One piece must shield a carriage wheel, take the end buffer's blow and keep the wheel from lifting off its rail. It goes on the end of a 40 mm square frame tube; datum is the middle of the tube's underside at its end, which has a 4 mm cap. Two M10 bearing bolts come through the underside 22.5 and 117.5 mm from the end. To the left, looking outward along the tube, the 33.7 mm rail's axis is 75 mm out and 26.5 mm up. The wheel above it is 70 mm in diameter and 80 mm long, its axle 73.3 mm up and 70 mm from the end, its groove 5 mm deep. Rail hangers begin 131 mm out; posts hang under the rail from 79 mm out; gates hang 131 mm up. The 30 mm buffer hits 7 mm left of the tube's middle, 26.5 mm up, with up to 1.1 kN. Wet air; 600 a year.

All three jobs lie round the tube's end, so one 3 mm stainless sheet does them with two bends. The foot runs under the tube and has two 11 mm holes for the bearing bolts, so it needs no fasteners of its own.

The upright lies flat against the capped tube end. Nearly all of the buffer's blow therefore goes straight into the tube; the rubber overlaps its edges by only 2 mm. Higher up it widens to 170 mm in front of the wheel and folds into a roof 100 mm deep. The roof's top is 120 mm above the tube's underside, 11 mm below the gates, and its underside clears the wheel by about 9 mm. The outer edge stops 6 mm short of the hangers.

In front of the wheel the plate is 71 mm deep, which brings its lower edge to 49 mm up, about 6 mm above the rail. A plate 45 mm deep would end 32 mm above the rail, and a hand on the rail would pass under it and into the wheel.

A tongue reaches left under the middle of the rail, 4 mm short of the posts, and is cut to a radius that leaves 4 mm. The groove is 5 mm deep, so the wheel cannot climb out. A slot beside the foot's bend separates the tongue, which stays flat. The sheet is laser cut, bent and tumbled.

The part in CadQuery (millimetres):

```python
"""Left guard."""

import math
import cadquery as cq

Y = cq.Vector(0, 1, 0)
Z = cq.Vector(0, 0, 1)
CLEAR = {3: 3.2, 4: 4.5, 5: 5.5, 6: 6.6, 8: 9, 10: 11}
BEND_R = {1: 1, 1.2: 1, 2: 2, 3: 4, 4: 5}  # inside radius by thickness

GAUGE = 650
RAIL_X = GAUGE / 2
SIDE_X, SIDE_TOP, SIDE_OVERHANG = 250, 1360, 70
BEARING_H = 33.3
BEARING_BOLTS = 95
AXLE_Z = SIDE_TOP + BEARING_H
WHEEL_D = 60
SIDE_MEMBER_W, SIDE_MEMBER_H = 40, 40
SIDE_BOTTOM = SIDE_TOP - SIDE_MEMBER_H
GUARD_T, GUARD_X, GUARD_H, GUARD_BAR, GUARD_ROOF, GUARD_FOOT, KEEPER_GAP = 3, (-45, 125), 123, 71, 100, 135, 4
END_CAP = (40, 34, BEND_R[GUARD_T])  # backs the guard where the buffer strikes
GUARD_FACE = SIDE_OVERHANG + END_CAP[2] + GUARD_T
RAIL_D = 33.7
RAIL_R = RAIL_D / 2
RAIL_Z = AXLE_Z - WHEEL_D / 2 - RAIL_R


def block(xs, ys, zs):
    size = [max(v) - min(v) for v in (xs, ys, zs)]
    return cq.Workplane("XY", origin=(min(xs), min(ys), min(zs))).box(*size, centered=False)


def flange(corner, out, up, width, height, t):
    """A square bend and its leg. corner: the middle of the line where the two outer faces would meet."""
    r = BEND_R[t]
    s = setback(t)
    k = math.sqrt(0.5)
    return (
        cq.Workplane(cq.Plane(origin=corner, xDir=out, normal=out.cross(up)))
        .moveTo(-s, 0)
        .threePointArc((-s + s * k, s - s * k), (0, s))
        .lineTo(0, height)
        .lineTo(-t, height)
        .lineTo(-t, s)
        .threePointArc((-s + r * k, s - r * k), (-s, t))
        .close()
        .extrude(width / 2, both=True)
    )


def setback(t):
    return BEND_R[t] + t


def angle_bracket(width, foot, height, t):
    """The foot lies on z = 0 toward -Y; the leg stands with its outer face on y = 0."""
    return block((-width / 2, width / 2), (-foot, -setback(t)), (0, t)).union(
        flange((0, 0, 0), Y, Z, width, height, t)
    )


def make_right_guard():
    """Wheel guard, bumper and keeper in one. The origin is under the side member's end, on the striking face."""
    t, half = GUARD_T, SIDE_MEMBER_W / 2
    rail = (RAIL_X - SIDE_X, RAIL_Z - SIDE_BOTTOM + t)
    return (
        angle_bracket(SIDE_MEMBER_W, GUARD_FOOT + setback(t), GUARD_H - setback(t), t)
        .union(block(GUARD_X, (-t, 0), (GUARD_H - GUARD_BAR, GUARD_H - setback(t))))  # down to just above the rail, to keep hands from the wheel
        .union(flange((sum(GUARD_X) / 2, 0, GUARD_H), Z, -Y, GUARD_X[1] - GUARD_X[0], GUARD_ROOF, t))
        .union(block((half, rail[0]), (-t, 0), (0, rail[1])))  # the keeper reaches under the rail's middle
        .cut(block((half, half + t), (-t, 0), (0, setback(t))))  # relief beside the foot's bend
        .cut(cq.Workplane("XZ").center(half + t / 2, setback(t)).circle(t / 2).extrude(t))
        .cut(cq.Workplane("XZ").center(*rail).circle(RAIL_D / 2 + KEEPER_GAP).extrude(t))
        .cut(
            cq.Workplane("XY")
            .pushPoints([(0, s * BEARING_BOLTS / 2 - GUARD_FACE) for s in (-1, 1)])
            .circle(CLEAR[10] / 2)
            .extrude(t)
        )
    )


right = make_right_guard()

result = right.mirror("YZ")
```
